The outer mast rail of a pallet stacker ends in a head that carries a guide roller for the moving inner mast. Design the right-hand one.

Datum: z = 0 is the rail's sawn top, y = 0 its middle (rear positive), x = 0 the back of its web.

- The rail is a channel 120 wide, 44 deep and 16 thick, open toward -x. The head joins it permanently.
- The roller, 69.6 mm in diameter and 28 mm wide, turns on a stub at y = 15, z = 142, inside the channel and 2 mm off its web. The stub's 40 mm tail is welded through the web.
- Roller load is 14 kN along y.
- A wear pad with a 10 mm peg sits on the inner face of the front flange, at x = -31, z = 85.
- A cylinder stay is welded to the web's back up to z = 155.
- With the mast down, a beam passes at z = 195.

400 a year.

I start from the same channel as the rail, so the sections match at the weld. It is sawn 174 mm long in S355 and milled in two set-ups, from the inside and from the back. A third, from the front, is for the peg's hole.

The roller sits 15 mm behind the rail's middle, so its rear edge reaches y = 49.8, past the flange's inner face at 44. The flanges therefore end at z = 102, about 5 mm below the roller, with an R4 corner where they meet the web. Only the web runs on to carry the stub. It stops 21 mm under the beam and leaves 12 mm of steel above the 40 mm hole.

Above the flanges the web is 98 x 16 mm. The load there bends it with 14 kN x 40 mm, about 22 MPa in its plane. The roller's middle also stands 24 mm from the web's, so the load twists the web with 14 kN x 24 mm, about 45 MPa in shear. The 14 kN itself adds 1.5 x 14 kN / (98 x 16 mm²), about 13 MPa, at the middle of the web's width, where the twist's shear is highest too and the bending is nil. The 58 MPa of shear there are equivalent to about 101 MPa in tension, against a yield of 355 MPa.

The web's front corner is cut back to y = -38 from z = 44 upward, with an R12 root. The front flange still stands beside this notch and has a reamed 10 mm hole for the pad's peg.

The model, in build123d:

```python
"""Right rail head."""

import math
from functools import cache
from build123d import *

MAST_Y, RAIL_T, RAIL_GAP = -90, 16, 4  # the gap lies between the inner and the outer rail on all sides
OUTER_X, OUTER_W, OUTER_H, OUTER_TOP = 336, 120, 44, 2062
OUTER_FRONT = MAST_Y - OUTER_W / 2
INNER_FRONT = OUTER_FRONT + RAIL_T + RAIL_GAP
INNER_W = 102
LIP_T = 20
SEAM_Z, FLANGE_R = 1960, 4  # the milled head is welded to its rail above the foot roller's highest place; the radius where its flanges end
WEB_TOP, WEB_R, HEAD_NOTCH = 2134, 8, (-128, 2004, 12)  # the head's web runs on above the flanges, and its front corner is cut away to y from z up, with a radius
ROLLER_PLAY = 0.4
SMALL_ROLLER, FOOT_ROLLER = (w - 2 * RAIL_T - ROLLER_PLAY for w in (INNER_W, OUTER_W))
STUB_HOLE = 40
HEAD_ROLLER_Y = INNER_FRONT + LIP_T + (SMALL_ROLLER + ROLLER_PLAY) / 2
HEAD_ROLLER_Z = 2102
WEAR_AT = (305, 2045)
WEAR_PEG = (10, 15)
CUT = Mode.SUBTRACT


def sin(degrees):
    return math.sin(math.radians(degrees))


def tan(degrees):
    return math.tan(math.radians(degrees))


def outline(corners):
    """A face through the corners (x, y), each rounded if a radius follows."""
    points, edges, ends = [Vector(c[0], c[1]) for c in corners], [], []
    for k, corner in enumerate(corners):
        p, radius = points[k], corner[2] if len(corner) > 2 else 0
        before, after = (points[k - 1] - p).normalized(), (points[(k + 1) % len(points)] - p).normalized()
        half = before.get_angle(after) / 2
        reach = radius / tan(half)
        ends.append((p + before * reach, p + after * reach))
        if radius:
            edges.append(Edge.make_three_point_arc(ends[k][0], p + (before + after).normalized() * (radius / sin(half) - radius), ends[k][1]))
    edges += [Edge.make_line(ends[k - 1][1], ends[k][0]) for k in range(len(ends)) if (ends[k - 1][1] - ends[k][0]).length > 1e-6]
    face = Face(Wire.combine(edges)[0])
    return face if face.normal_at().Z > 0 else -face


def rod(d, start, end, mode=Mode.ADD):
    way = Vector(end) - Vector(start)
    add(Solid.make_cylinder(d / 2, way.length, Plane(start, z_dir=way)), mode=mode)


def channel(w, h):
    """A rolled channel with its back on the y axis, open toward -x."""
    # The 5 mm root radii, which the rollers clear, and the toe radii are drawn square
    return outline([(0, -w / 2), (0, w / 2), (-h, w / 2), (-h, w / 2 - RAIL_T), (-RAIL_T, w / 2 - RAIL_T), (-RAIL_T, RAIL_T - w / 2), (-h, RAIL_T - w / 2), (-h, -w / 2)])


@cache
def make_right_rail_head():
    """A short length of the outer rail's channel, standing on z = 0. Its flanges end under the head roller, and its web carries the roller's stub."""
    flanges, top = OUTER_TOP - SEAM_Z, WEB_TOP - SEAM_Z
    edge, notch, r = HEAD_NOTCH[0] - MAST_Y, HEAD_NOTCH[1] - SEAM_Z, HEAD_NOTCH[2]
    with BuildPart() as head:
        extrude(channel(OUTER_W, OUTER_H), top, dir=(0, 0, 1))
        with BuildSketch(Plane.XZ):
            add(outline([(-RAIL_T, flanges, FLANGE_R), (-RAIL_T, top), (-OUTER_H, top), (-OUTER_H, flanges)]))
        extrude(amount=OUTER_W / 2, both=True, mode=CUT)
        with BuildSketch(Plane.YZ):
            add(outline([(-OUTER_W / 2, notch), (-OUTER_W / 2, top), (OUTER_W / 2, top), (OUTER_W / 2, notch)]))
            add(outline([(-OUTER_W, 0), (-OUTER_W, notch), (edge, notch, r), (edge, top, WEB_R), (OUTER_W / 2, top, WEB_R), (OUTER_W / 2, 0)]), mode=CUT)
            with Locations((HEAD_ROLLER_Y - MAST_Y, HEAD_ROLLER_Z - SEAM_Z)):
                Circle(STUB_HOLE / 2)
        extrude(amount=-RAIL_T, mode=CUT)
        x, z = WEAR_AT[0] - OUTER_X, WEAR_AT[1] - SEAM_Z
        rod(WEAR_PEG[0], (x, -OUTER_W / 2, z), (x, RAIL_T - OUTER_W / 2, z), CUT)
    return head.part


result = make_right_rail_head()
```
